At the end of each drone arm a belt pulley turns at 2,880 rpm in an open housing. We want it covered, but the crew must still see the belt before every flight without taking anything off.

Measure from the mast's axis at the arm's mid-height, x pointing outward. Two housing plates lie at heights 31 to 39 mm and −39 to −31. Each is 68 mm wide, rounds off at 34 mm radius about the mast, and runs straight back to a collar at x = −42. Their edges have M3 threads. At height 35 these are at 0° and ±60° round the nose and on both sides at x = −20; at height −35 they are at ±60°.

The pulley's flange is 66 mm across. The guard sees sun, grit and vibration. Eighty a year.

Seeing the belt calls for a clear sheet, and grit and knocks call for a tough one, so the guard is 1 mm polycarbonate. It must be a UV-stabilised grade, as sun turns the plain sheet yellow and brittle. A flat blank of about 190 × 78 mm is cut a little over size, bent hot into a U, then trimmed and drilled on the form. Holes drilled in the flat could miss their threads: the side screws lie 74 mm round from the nose, so 1% of shrinkage in the heat shifts them 0.7 mm, and they have 0.4 mm to spare. At eighty a year a simple bending form will do.

The inside follows the housing plates at 34 mm radius, so they hold the sheet in shape. That matters, as the pulley's flange passes only 1 mm away. The guard covers the full 78 mm of height and stops 1 mm short of the collar, which leaves room for it to grow.

The seven holes are 3.8 mm for M3 screws. Over 190 mm and 30 °C the sheet grows about 0.4 mm. The loose holes take that up without straining the plastic round the screws, as long as these are only just tight. A nylon patch on their threads then holds them against vibration; liquid thread lock can crack polycarbonate.

CAD program (CadQuery, mm):

```python
"""Tip guard."""

from math import cos, radians, sin
import cadquery as cq

COLLAR_FACE = -42
EAR_W = 68
EAR_OUT = 39
GUARD_T, GUARD_HOLE, GUARD_SCREW_Z, GUARD_SIDE_X = 1, 3.8, 35, -20
GUARD_SCREWS = [((EAR_W / 2 * cos(radians(a)), EAR_W / 2 * sin(radians(a)), s * GUARD_SCREW_Z), (cos(radians(a)), sin(radians(a)), 0)) for s, angles in ((1, (-60, 0, 60)), (-1, (-60, 60))) for a in angles]
GUARD_SCREWS += [((GUARD_SIDE_X, s * EAR_W / 2, GUARD_SCREW_Z), (0, s, 0)) for s in (-1, 1)]

GUARD_END = COLLAR_FACE + 1

r_in = EAR_W / 2
r_out = r_in + GUARD_T

guard = (
    cq.Workplane("XY")
    .moveTo(GUARD_END, -r_out)
    .lineTo(0, -r_out)
    .threePointArc((r_out, 0), (0, r_out))
    .lineTo(GUARD_END, r_out)
    .lineTo(GUARD_END, r_in)
    .lineTo(0, r_in)
    .threePointArc((r_in, 0), (0, -r_in))
    .lineTo(GUARD_END, -r_in)
    .close()
    .extrude(EAR_OUT, both=True)
)

for at, way in GUARD_SCREWS:
    screw_hole = (
        cq.Workplane(cq.Plane(origin=at, xDir=(0, 0, 1), normal=way))
        .workplane(offset=-1)
        .circle(GUARD_HOLE / 2)
        .extrude(3)
    )
    guard = guard.cut(screw_hole)

result = guard
```
